The driver of this robot sees through a small barrel camera. House it on the front panel, level and firmly fixed, with its lens ahead of the panel.

Datum: the panel's outer face on the camera's axis, positive forward. The panel is 6.35 mm thick, with a 30 mm opening and a 3.4 mm hole 18 mm to either side. M3 screws come from inside and reach 5.6 mm past the face.

The camera has a front flange, 17 mm across and 2 thick, then an M14 x 1 thread 10 mm long, then a plain barrel to 22 mm behind the flange. A lug behind the flange, 1.9 mm wide, reaches 7.8 mm from the axis. It points to the robot's left when the picture is upright. Its nut is 17 mm across flats and 4 thick, tightened from behind with a socket.

Free room: 30 mm radius, and 35 mm forward to the rim of the robot's plates. Fifty a year, used indoors.

A 17 mm socket has to reach the nut from inside, and that fixes the bore at 26 mm. The rest is built round it as a turned 6061 body, 43 mm across and 26 long, which stays inside the plates' rim.

A 5 mm web near the front carries the camera in a 14.2 mm hole. Web and nut take 9 of the thread's 10 mm. The web lies 2.5 mm behind the front edge, so the 2 mm flange stays protected.

A keyway, 2 mm wide, is broached through the web out to 8 mm from the axis. It takes the lug, so the picture can't turn when the nut is tightened.

At the back, a spigot of 29.92 mm, 3 long, centres the housing in the panel. Two M3 threads, 6.5 mm deep, take the screws. They sit in the wall between bore and outside, with 3.5 mm of metal inward and 2 mm outward.

The model, in build123d:

```python
"""Camera housing. As fitted, x points to the robot's left and y up."""

import math
from build123d import *

M3 = 3
M3_CORE = 2.5
TAP_RUN = 3  # a blind hole is drilled this much deeper than its thread
LEAD_IN = 0.5
PILOT_PLAY = 0.04  # twice this comes off the spigot's diameter
EYE_PILOT_D = 26
EYE_PILOT_L = 3
EYE_TAP = 6.5
CAMERA_D, CAMERA_L, CAMERA_RECESS_D, CAMERA_RECESS = 43, 26, 38, 2.5
CAMERA_BORE, CAMERA_WEB, CAMERA_HOLE = 26, 5, 14.2  # the bore takes a 17 mm socket for the camera's nut
CAMERA_PILOT_D, CAMERA_SCREW_R = 30, 18
CAMERA_SCREWS = [(-CAMERA_SCREW_R, 0), (CAMERA_SCREW_R, 0)]
CAMERA_KEY_W, CAMERA_KEY_R = 2, 8  # keyway for the lug that keeps the camera upright
CAMERA_Z = CAMERA_L - CAMERA_RECESS


def chamfered(corners):
    """A closed outline of (r, z) corners; a third number chamfers that corner."""
    points = []
    for k, (r, z, *size) in enumerate(corners):
        for r2, z2, *_ in (corners[k - 1], corners[(k + 1) % len(corners)]) if size else ():
            part = size[0] / math.dist((r, z), (r2, z2))
            points.append((r + (r2 - r) * part, z + (z2 - z) * part))
        points += [] if size else [(r, z)]
    return points


def half_section(corners):
    """The half section of a turned piece, to revolve about z."""
    with BuildSketch(Plane.XZ) as section:
        with BuildLine():
            Polyline(*chamfered(corners), close=True)
        make_face()
    return section.sketch


def tapped_m3(depth):
    Hole(M3 / 2, depth)
    Hole(M3_CORE / 2, depth + TAP_RUN)


def eye_pilot(d=EYE_PILOT_D):
    r = (d - 2 * PILOT_PLAY) / 2
    return [(r, -EYE_PILOT_L, LEAD_IN), (r, 0)]


web = CAMERA_Z - CAMERA_WEB
with BuildPart() as housing:
    revolve(half_section([(CAMERA_BORE / 2, -EYE_PILOT_L), *eye_pilot(CAMERA_PILOT_D), (CAMERA_D / 2, 0), (CAMERA_D / 2, CAMERA_L, LEAD_IN), (CAMERA_RECESS_D / 2, CAMERA_L),
                          (CAMERA_RECESS_D / 2, CAMERA_Z), (CAMERA_HOLE / 2, CAMERA_Z), (CAMERA_HOLE / 2, web), (CAMERA_BORE / 2, web)]), Axis.Z)
    Box(CAMERA_KEY_R, CAMERA_KEY_W, CAMERA_L, align=(Align.MIN, Align.CENTER, Align.MIN), mode=Mode.SUBTRACT)
    with Locations(*[Pos(x, y) * Rot(180, 0, 0) for x, y in CAMERA_SCREWS]):
        tapped_m3(EYE_TAP)

result = housing.part
```
